This conductor carries earth faults through a busway section between two joint packs. Sizes run from the housing's centre plane, mid-height and mid-length.
- 30 kA for 1 s.
- To 855 it lies flat between the steel front wall, 17.25 from the plane, and insulating packers 120 high; to 888 a seal surrounds it.
- The wall has eight 7 mm bonding holes, 44 up, pitch 60 about mid-length. Both ends must be free to grow.
- Each tip, straight from 928 to 980, lies on a steel guard plate 2.5 thick, whose inner face is 34.5 from the plane. The pack clamps both as one 120 x 5 blade, beside a slot of 11.
- At ±864, ceramic lugs 11 wide with round noses hook in from above and below, to 54.5 from mid-height. They must hold after a fire at 950 °C.
- 6,000 a year.

The guard plate fills half of the 5 mm blade, so the bar is 120 x 2.5. Copper ETP carries the fault and stays solid at 950 °C. The bar is cut from tinned stock and left bare, since it lies on earthed steel.

- **Cranks:** both ends step out 17.25, from the wall's face to the guard's, at 30° from 893. They are straight again before 928.
- **Bond:** eight 6 mm holes take M6 clinch studs, whose heads press in flush and leave the packer side flat. Each carries 30 / 8 = 3.75 kA if the whole fault crosses to the wall. The row ends 210 from mid-length, so the long ends can grow.
- **Notches:** four half-round notches, 12 across, give the lugs 0.5 of play and stop them sliding lengthwise. They leave 108 × 2.5 = 270 mm², or 111 A/mm² in the fault.
- **Bevels:** 1.5 deep and 4 long inside each tip, to lead in the pack.

The model, in FreeCAD:

```python
"""Earth bar. Bare bar of half a phase's section, bolted to the front side plate by a row of studs, and notched for the spacers' lugs.
The origin is at mid-length and mid-height, in the middle of the flat part's thickness: 16 in front of the housing's centre plane. +y points to the rear"""

import FreeCAD as App
import Part
from FreeCAD import Vector
from math import copysign, radians, sin, tan

LENGTH = 1960  # over the tips; the joint pack makes it 2000
HOUSING_LENGTH = 1770
BAR_HEIGHT = 120  # centred in the housing
BAR_THICKNESS = 5
EARTH_THICKNESS = 2.5
EARTH_EDGE_RADIUS = 0.8
TIP_PITCH = 16
GUIDE_BEVEL = (1.5, 4)  # inside the earth tip and the rear guard plate, which meet the pack first
CRANK_X = 893
CRANK_RADIUS = 8  # inside
CRANK_ANGLE = {"L1": 30, "L2": 18, "N": 18, "PE": 30}  # L3 runs straight
EARTH_SLOT = TIP_PITCH - BAR_THICKNESS  # between earth tip and N
WRAP = 1.25  # thirteen layers of mica
PHASES = ("N", "L3", "L2", "L1")
STACK_PITCH = BAR_THICKNESS + 2 * WRAP
PACKER = 1
ROOM_WIDTH = EARTH_THICKNESS + len(PHASES) * STACK_PITCH + 2 * PACKER
EARTH_Y = (EARTH_THICKNESS - ROOM_WIDTH) / 2
STACK_Y = EARTH_THICKNESS / 2  # middle of the four live bars
BAR_Y = {name: STACK_Y + (k - 1.5) * STACK_PITCH for k, name in enumerate(PHASES)}
CRANK = {name: (k - PHASES.index("L3")) * (TIP_PITCH - STACK_PITCH) for k, name in enumerate(PHASES)}
EARTH_TIP_Y = BAR_Y["N"] + CRANK["N"] - EARTH_SLOT - (BAR_THICKNESS + EARTH_THICKNESS) / 2
CRANK["PE"] = EARTH_TIP_Y - EARTH_Y
M6 = 6
EARTH_STUDS = 8
EARTH_STUD_PITCH = 60
EARTH_STUD_XS = [(k - (EARTH_STUDS - 1) / 2) * EARTH_STUD_PITCH for k in range(EARTH_STUDS)]
EARTH_STUD_Z = 44  # above the axis
END_SEAL_DEPTH = 30  # inside the housing
CLAMPED_LENGTH = HOUSING_LENGTH - 2 * END_SEAL_DEPTH
SPACER_LENGTH = 18
SPACER_X = (CLAMPED_LENGTH + SPACER_LENGTH) / 2  # at the end seal's inner end
EARTH_NOTCH = 12  # across the half-round notch for a spacer's lug


def tip_bevel(bevel, end, face, side):
    """The wedge that comes off a tip at x = end, seen from above; its flat lies at y = face and looks toward side."""
    deep, long = bevel
    return (end - copysign(long, end), face), (end, face - side * deep), (end, face)


def corner_arc(before, corner, after, radius):
    """The arc that rounds a corner between two straight lines."""
    u = (before - corner).normalize()
    v = (after - corner).normalize()
    half = u.getAngle(v) / 2
    reach = radius / tan(half)
    middle = corner + (u + v).normalize() * (radius / sin(half) - radius)
    return Part.Arc(corner + u * reach, middle, corner + v * reach)


def bar_side(offset):
    """One side of the earth bar, seen from above, at offset from its middle line: straight through the housing, cranked out to its tip at both ends."""
    end, crank = LENGTH / 2, CRANK["PE"]
    angle = radians(CRANK_ANGLE["PE"])
    shift = offset * tan(angle / 2)
    crank_x = CRANK_X + shift
    knee = CRANK_X + abs(crank) / tan(angle) + shift
    radius = CRANK_RADIUS + EARTH_THICKNESS / 2
    radii = (radius - offset, radius + offset, radius + offset, radius - offset)
    points = [
        Vector(x, y + offset, -BAR_HEIGHT / 2)
        for x, y in ((-end, crank), (-knee, crank), (-crank_x, 0), (crank_x, 0), (knee, crank), (end, crank))
    ]
    edges = []
    start = points[0]
    for before, corner, after, r in zip(points, points[1:], points[2:], radii):
        arc = corner_arc(before, corner, after, r)
        edges += [Part.LineSegment(start, arc.StartPoint).toShape(), arc.toShape()]
        start = arc.EndPoint
    edges.append(Part.LineSegment(start, points[-1]).toShape())
    return edges


left_tip, right_tip = [
    Part.makeLine(
        Vector(end, CRANK["PE"] - EARTH_THICKNESS / 2, -BAR_HEIGHT / 2),
        Vector(end, CRANK["PE"] + EARTH_THICKNESS / 2, -BAR_HEIGHT / 2),
    )
    for end in (-LENGTH / 2, LENGTH / 2)
]
front = bar_side(-EARTH_THICKNESS / 2)
back = bar_side(EARTH_THICKNESS / 2)
outline = Part.Wire(front + [right_tip] + back[::-1] + [left_tip])
bar = Part.Face(outline).extrude(Vector(0, 0, BAR_HEIGHT))

# the long edges, top and bottom, from tip to tip
long_edges = [e for e in bar.Edges if e.BoundBox.ZLength < 1 and e.BoundBox.XLength > 1]
bar = bar.makeFillet(EARTH_EDGE_RADIUS, long_edges)

cutters = []
for end in (-LENGTH / 2, LENGTH / 2):
    wedge = [Vector(x, y, -BAR_HEIGHT / 2) for x, y in tip_bevel(GUIDE_BEVEL, end, CRANK["PE"] + EARTH_THICKNESS / 2, 1)]
    cutters.append(Part.Face(Part.makePolygon(wedge + wedge[:1])).extrude(Vector(0, 0, BAR_HEIGHT)))
for x in EARTH_STUD_XS:
    cutters.append(Part.makeCylinder(M6 / 2, 2 * EARTH_THICKNESS, Vector(x, -EARTH_THICKNESS, EARTH_STUD_Z), Vector(0, 1, 0)))
for x in (-SPACER_X, SPACER_X):
    for z in (-BAR_HEIGHT / 2, BAR_HEIGHT / 2):
        cutters.append(Part.makeCylinder(EARTH_NOTCH / 2, 2 * EARTH_THICKNESS, Vector(x, -EARTH_THICKNESS, z), Vector(0, 1, 0)))

result = bar.cut(cutters).removeSplitter()
Part.show(result)
```
